This box carries a dryer timer's works and insulates its live parts; 300,000 a year, in air up to 60 °C. In mm from the knob axis and the back face, it takes a 6.6 shaft journal at (0, 0), an 8.6 gear journal at (−8.6, −28.7), a motor with a 9.6 spigot at (0, −21.7) and ears 6 behind at (17.3, 30) and (−28, 2), and a pawl with an upright 7 x 2 slot at (25, 20.5), 17.7 forward. Seven terminals, 8.4 x 0.81 with 10.4 ears behind, the first two and the fifth upright, each pushed with 80 N, stand at (−18.5, −28.1), (−26.3, −28.1), (24.1, −19.8), (24.1, −27.6), (29, −0.5) and, 10 further forward, (−23.1, 22) and (−23.1, 29.8); three sprung blades need stops at (−23, −10.7), (6.7, −24.3) and (−5.7, 26.4), and a 70 wide steel plate closes the front at 32.1. A No. 4 x 12.7 screw holds the plate at (0, −36.6), and an M3 screw from behind, through the ear at (17.3, 30), ends in a recess of the plate 2.6 deep. Two notches locate the plate, from x = −18 to −10.5 above y = 32.5 and from x = 10.5 to 22.3 below y = −39.8, and an arm at its lower right has to bend back with that corner.

It has to insulate, resist fire and hold many positions at once, so I mould it in flame-retardant PBT with 30 % glass. Everything lies along one pull, front to back, so the mould needs no slides.

Walls and floor are 2 mm, with 2° of draft outside. A ledge in one corner lifts two of the terminals by their 10 mm. Pads 1.5 mm high deepen each terminal's slot to 3.5 mm, which steadies the tab. Staked ears 0.9 mm wider than the slot on each side press on the floor with 80 / (2 × 0.9 × 0.81) = 55 MPa, which PBT bears. Barriers 1.2 mm thick and as long as the tabs part each pair.

Posts with 0.6° of draft stop the blades, another carries the pawl's peg, and two behind the floor meet the motor's ears. The bearing holes have 0.2 mm of play. The screw bosses are cored and joined to the walls.

CAD program (FreeCAD, mm):

```python
"""Housing."""

import FreeCAD as App
import Part
from FreeCAD import Vector
from math import atan2, cos, degrees, radians, sin, sqrt, tan

PLATE_T = 0.91
FACE_Z = 33
RIM_Z = FACE_Z - PLATE_T
TOP_NOTCH, LOW_NOTCH = (-18, 32.5), (22.3, -39.8)
STOP_X = (8, 10.5)
RECESS_AT, RECESS_R, RECESS_DEEP = (17.3, 30), 3.9, 2.6
SCREW_AT = (0, -36.6)
SCREW_L = 12.7
CLEAR_D, PILOT_D, SINK_DEEP = 3.2, 2.25, 0.7
BOX_W, BOX_TOP, BOX_BOTTOM, BOX_R = 69.8, 34, -41.2, 2.4
DRAFT = 2
WALL, CORE_DRAFT = 2, 0.6
CHANNEL_Y, CHANNEL_W, CHANNEL_DEEP = (10.4, -12.8), 8.6, 0.5
LEDGE_AT, LEDGE_Z = (-16, 18), 10
LUG_H = 0.5
RELIEF_AT, RELIEF = (8, -24), 0.4  # the rim is lower under the plate's arm, which so bends with the whole corner, by 15 N
POST_D, POST_H = 5.4, 6
BOSS_D = 6.4
EAR_AT = (-28, 2)
PAD_H = 1.5  # round each terminal slot
BARRIER_L, BARRIER_T = 13, 1.2  # between the two tabs of each switch
HOLD_D = 3  # holes for the pins that hold blades and pawl aside while the cams go in
PLAY = 0.2
GEAR_END_PLAY = 0.4
JOURNAL_D = 6.6
ROW_Z = 7.7
TRACK_W = 5
TIMED_OFF, AUTO_OFF, COOL_DOWN = 198, 360, 18  # degrees: 88 minutes of timed drying, then the automatic cycle; each ends with 9 minutes unheated
DRUM_ON, HEAT_ON = 10, 22  # degrees from Off to the foot of each lobe: the heater closes 10 degrees after the drum
SWITCHES = {
    "heater": (90, 2, 12.5, [(HEAT_ON, TIMED_OFF - COOL_DOWN), (TIMED_OFF + HEAT_ON, AUTO_OFF - COOL_DOWN)]),
    "motor": (180, 6, 14.9, [(4, TIMED_OFF)]),
    "drum": (0, 7, 17.3, [(DRUM_ON, TIMED_OFF), (TIMED_OFF + DRUM_ON, AUTO_OFF)]),
}
RATCHET_R = 19.8
PAWL_L = 17
PAWL_ANGLE = 20
PAWL_PRESS = 0.6
PAWL_Z = 17.7
PEG_L = 7
PEG_H = 8
PAWL_PLACE = App.Placement(Vector(RATCHET_R, 0, PAWL_Z), App.Rotation(Vector(0, 0, 1), -90))
PEG_AT = (-PAWL_L * cos(radians(PAWL_ANGLE)) - PEG_L / 2 - 1, PAWL_L * sin(radians(PAWL_ANGLE)) - PAWL_PRESS)
MOTOR_MODULE, MOTOR_TEETH, WHEEL_TEETH = 0.6, 13, 24
MODULE, PINION_TEETH, GEAR_TEETH = 0.8, 10, 65
WHEEL_Z = 2.8
SPINDLE_JOURNAL_D = 8.6
PIVOT_X = -8.6
PIVOT_AT = (PIVOT_X, -sqrt((MODULE * (PINION_TEETH + GEAR_TEETH) / 2) ** 2 - PIVOT_X**2))
OUTPUT_AT = (0, PIVOT_AT[1] + sqrt((MOTOR_MODULE * (MOTOR_TEETH + WHEEL_TEETH) / 2) ** 2 - PIVOT_X**2))
BLADE_T = 0.38
BLADE_W = 8
ROOT_X, KINK_X, REST_X, LEVEL_X, CONTACT_X = -30.5, -23, -13, -7.5, -3.8
LEG_H = 6.5
CONTACT_D, CONTACT_H, CONTACT_GAP = 4, 0.8, 0.9
RIVET_PITCH = 5
TAB_T = 0.81
TAB_L = 11
NECK_W = 8.4
HEAD_W = 10.4
TAB_PITCH = 7.8
RESISTOR_TAB_AT = (29, -0.5)
CAM_ROOT_Y = LEG_H + 0.3
MATE_ROOT_Y = CAM_ROOT_Y + TAB_PITCH - TAB_T - BLADE_T
MATE_Y = LEG_H + BLADE_T + 2 * CONTACT_H + CONTACT_GAP
CONTACT_BLADE = [(ROOT_X - RIVET_PITCH, MATE_ROOT_Y), (KINK_X, MATE_ROOT_Y), (LEVEL_X, MATE_Y), (CONTACT_X + CONTACT_D / 2, MATE_Y)]
SPIGOT_D = 9.6


def heading(a, b):
    return degrees(atan2(b[1] - a[1], b[0] - a[0]))


def location(x, y, z=0, turn=0):
    """A placement turned about the z axis."""
    return App.Placement(Vector(x, y, z), App.Rotation(Vector(0, 0, 1), turn))


def filled(shell):
    """The solid inside a closed shell, with the shell's faces turned outward."""
    if shell.Volume < 0:
        shell.reverse()
    return Part.Solid(shell)


def rounded(place, width, height, radius, length, draft=0):
    """A block on a rectangle with rounded corners, about its centre. It narrows by the draft along its length.

    With a radius of half the width it is a slot along y.
    """
    x, y = width / 2 - radius, height / 2 - radius
    if x > 1e-6:
        corners = [(x, y), (-x, y), (-x, -y), (x, -y)]
    else:
        corners = [(0, y), (0, -y)]
    sweep = 360 / len(corners)
    levels = [(radius, 0), (radius - abs(length) * tan(radians(draft)), length)]
    up = Vector(0, 0, 1)

    def points(corner, angle):
        a = radians(angle)
        return [Vector(corner[0] + r * cos(a), corner[1] + r * sin(a), z) for r, z in levels]

    faces, rims = [], ([], [])
    for i, corner in enumerate(corners):
        following = corners[(i + 1) % len(corners)]
        a, b = i * sweep, (i + 1) * sweep
        first, last, after = points(corner, a), points(corner, b), points(following, b)
        faces.append(Part.LineSegment(*first).toShape().revolve(Vector(*corner, 0), up, sweep))
        faces.append(Part.Face(Part.makePolygon([last[0], after[0], after[1], last[1], last[0]])))
        for rim, (r, z), p, q in zip(rims, levels, last, after):
            rim.append(Part.makeCircle(r, Vector(*corner, z), up, a, b))
            rim.append(Part.LineSegment(p, q).toShape())
    faces += [Part.Face(Part.Wire(rim)) for rim in rims]
    skin = Part.makeCompound(faces)
    skin.sewShape()
    solid = filled(skin.Shells[0])
    solid.Placement = place
    return solid


def pin(at, start, end, d):
    """A round post or core, d wide at its start and wider by the draft at its end."""
    length = abs(end - start)
    return Part.makeCone(
        d / 2, d / 2 + length * tan(radians(CORE_DRAFT)), length, Vector(*at, start), Vector(0, 0, end - start)
    )


def fillet_bottom(solid, radius):
    bottom = min(solid.Faces, key=lambda face: face.CenterOfMass.z)
    return filled(solid.makeFillet(radius, bottom.Edges).Shells[0])


def switch_place(name):
    """The follower's tip on the track's low radius, in the middle of the blade's width."""
    turn, ahead, low, _ = SWITCHES[name]
    tip = (ahead + BLADE_T, sqrt(low**2 - ahead**2), ROW_Z + TRACK_W * list(SWITCHES).index(name))
    return location(0, 0, 0, turn) * location(*tip)


def tabs_place(name):
    """Midway between a switch's two terminals, on the housing's back. The drum switch stands on the ledge."""
    place = switch_place(name)
    back = LEDGE_Z if name == "drum" else 0
    return place * location(ROOT_X, (CAM_ROOT_Y + MATE_ROOT_Y) / 2, back - place.Base.z)


def terminal_places():
    """Each switch's line and load terminal, then the resistor's."""
    places = [tabs_place(name) * location(0, side * TAB_PITCH / 2) for name in SWITCHES for side in (-1, 1)]
    return places + [location(*RESISTOR_TAB_AT, 0, 90)]


def ledge(grow=0):
    """The corner of the back that lies nearer the plate."""
    place = location(LEDGE_AT[0] + grow - 15, LEDGE_AT[1] - grow + 15, LEDGE_Z + grow)
    return rounded(place, 30, 30, 2 + grow, -LEDGE_Z - grow - 1, -2 * CORE_DRAFT)


def housing_body():
    """The housing's outside, still solid."""
    place = location(0, (BOX_TOP + BOX_BOTTOM) / 2, RIM_Z)
    body = rounded(place, BOX_W, BOX_TOP - BOX_BOTTOM, BOX_R, -RIM_Z, DRAFT)
    body = fillet_bottom(body, 1).cut(ledge())
    along = Vector(-sin(radians(DRAFT)), 0, -cos(radians(DRAFT))) * (RIM_Z + 1)
    inner, outer = BOX_W / 2 - CHANNEL_DEEP, BOX_W / 2 - CHANNEL_DEEP + 2
    narrow = CHANNEL_W / 2 - CHANNEL_DEEP
    for y in CHANNEL_Y:
        points = [
            Vector(inner, y - narrow, RIM_Z),
            Vector(outer, y - narrow - 2, RIM_Z),
            Vector(outer, y + narrow + 2, RIM_Z),
            Vector(inner, y + narrow, RIM_Z),
        ]
        body = body.cut(Part.Face(Part.makePolygon(points + points[:1])).extrude(along))
    return body


def housing_room():
    """The housing's hollow, less the bosses, posts and pads that stand in it."""
    place = location(0, (BOX_TOP + BOX_BOTTOM) / 2, RIM_Z)
    room = rounded(place, BOX_W - 2 * WALL, BOX_TOP - BOX_BOTTOM - 2 * WALL, BOX_R - 0.8, WALL - RIM_Z, DRAFT)
    room = fillet_bottom(room, 0.5).cut(ledge(WALL))
    # Screw bosses, joined to the walls
    for (x, y), top, way in ((SCREW_AT, RIM_Z, -1), (RECESS_AT, RIM_Z - RECESS_DEEP, 1)):
        room = room.cut(
            rounded(location(x, y + 3 * way, top), BOSS_D, 6 + BOSS_D, BOSS_D / 2, -top, -CORE_DRAFT)
        )
    # A post under each contact blade's slope, for it to rest on
    slope = heading(*CONTACT_BLADE[1:3])
    rest = location(
        REST_X, MATE_Y + (REST_X - LEVEL_X) * tan(radians(slope)), BLADE_W / 2, slope
    ) * location(0, -BLADE_T / 2 - BLADE_W * tan(radians(CORE_DRAFT)) - 1.6 / 2)
    for name in SWITCHES:
        place = switch_place(name)
        room = room.cut(
            rounded(place * rest, 2 * WALL, 1.6, 0.5, -place.Base.z - BLADE_W / 2, -CORE_DRAFT)
        )
    # The pawl's post, and the peg on it
    peg_place = PAWL_PLACE * location(*PEG_AT)
    room = room.cut(rounded(peg_place, PEG_L + 2.5, WALL + 0.8, 1, -PAWL_Z, -CORE_DRAFT))
    room = room.cut(rounded(peg_place, PEG_L, WALL, 0.5, PEG_H, CORE_DRAFT))
    for place in terminal_places():
        room = room.cut(rounded(place * location(0, 0, WALL), HEAD_W + 1, 2 * WALL, 1, PAD_H))
    # A cap keeps the motor screw's tip from the blades
    room = room.cut(Part.makeCylinder(PILOT_D / 2 + 1.1, 2.5 * WALL, Vector(*EAR_AT, 0)))
    # Thrust ring under the intermediate gear
    return room.cut(
        Part.makeCylinder(SPINDLE_JOURNAL_D / 2 + 1.3, WHEEL_Z - GEAR_END_PLAY, Vector(*PIVOT_AT, 0))
    )


def housing_back_holes():
    """The holes that are cored from the back"""
    return [
        pin(at, end, start, d)
        for at, start, end, d in (
            (RECESS_AT, -POST_H, 2 * WALL, CLEAR_D),
            (EAR_AT, -POST_H, 1.75 * WALL, PILOT_D),
            (SCREW_AT, 0, FACE_Z - SCREW_L - 1, CLEAR_D),
        )
    ]


housing = housing_body()
# Posts for the motor's ears
for at, d in ((RECESS_AT, POST_D), (EAR_AT, BOSS_D)):
    housing = housing.fuse(pin(at, -POST_H, 1, d))
# Barriers as high as the tabs
for name in SWITCHES:
    place = tabs_place(name) * location(BARRIER_L / 2 - 4, 0, -TAB_L)
    housing = housing.fuse(rounded(place, BARRIER_L, BARRIER_T, 0.4, TAB_L + 1, -CORE_DRAFT))
housing = housing.cut(housing_room())
# Room for the plate's recess and its countersunk seat
recess_w = 2 * RECESS_R + 0.7
housing = housing.cut(
    rounded(
        location(RECESS_AT[0], RECESS_AT[1] + 5, RIM_Z - RECESS_DEEP),
        recess_w, 10 + recess_w, recess_w / 2, RECESS_DEEP + 1, -50,
    )
)
housing = housing.cut(Part.makeCone(2.6, 3.6, SINK_DEEP, Vector(*SCREW_AT, RIM_Z - SINK_DEEP)))
for at, start, d in ((RECESS_AT, 2 * WALL, CLEAR_D), (SCREW_AT, FACE_Z - SCREW_L - 1, PILOT_D)):
    housing = housing.cut(pin(at, start, RIM_Z, d))
for hole in housing_back_holes():
    housing = housing.cut(hole)
housing = housing.cut(
    Part.makeBox(BOX_W, BOX_W, WALL, Vector(RELIEF_AT[0], RELIEF_AT[1] - BOX_W, RIM_Z - RELIEF))
)
# Lugs that locate the plate by its notches
for left, right, y0, y1 in ((TOP_NOTCH[0], -STOP_X[1], TOP_NOTCH[1] + PLAY, BOX_TOP - 0.1), (STOP_X[1], LOW_NOTCH[0], BOX_BOTTOM + 0.1, LOW_NOTCH[1] - PLAY)):
    place = location((left + right) / 2, (y0 + y1) / 2, RIM_Z - RELIEF)
    housing = housing.fuse(rounded(place, right - left - 2 * PLAY, y1 - y0, 0.5, RELIEF + LUG_H))
# Bearings, terminal slots and the holding pins' holes in the floor
for at, d in (((0, 0), JOURNAL_D), (PIVOT_AT, SPINDLE_JOURNAL_D), (OUTPUT_AT, SPIGOT_D)):
    housing = housing.cut(Part.makeCylinder((d + PLAY) / 2, 2 * WHEEL_Z, Vector(*at, -WHEEL_Z)))
for place in terminal_places():
    width, thick, high = NECK_W + PLAY, TAB_T + 0.1, 2 * (WALL + PAD_H)
    slot = Part.makeBox(width, thick, high, Vector(-width / 2, -thick / 2, -high / 2))
    slot.Placement = place
    housing = housing.cut(slot)
for place in [switch_place(name) * location(REST_X - 0.5, LEG_H - 0.7) for name in SWITCHES] + [PAWL_PLACE * location(-7, 1.4)]:
    housing = housing.cut(
        Part.makeCylinder(HOLD_D / 2, 2 * WHEEL_Z, Vector(place.Base.x, place.Base.y, -WHEEL_Z))
    )

result = housing.removeSplitter()
Part.show(result)
```
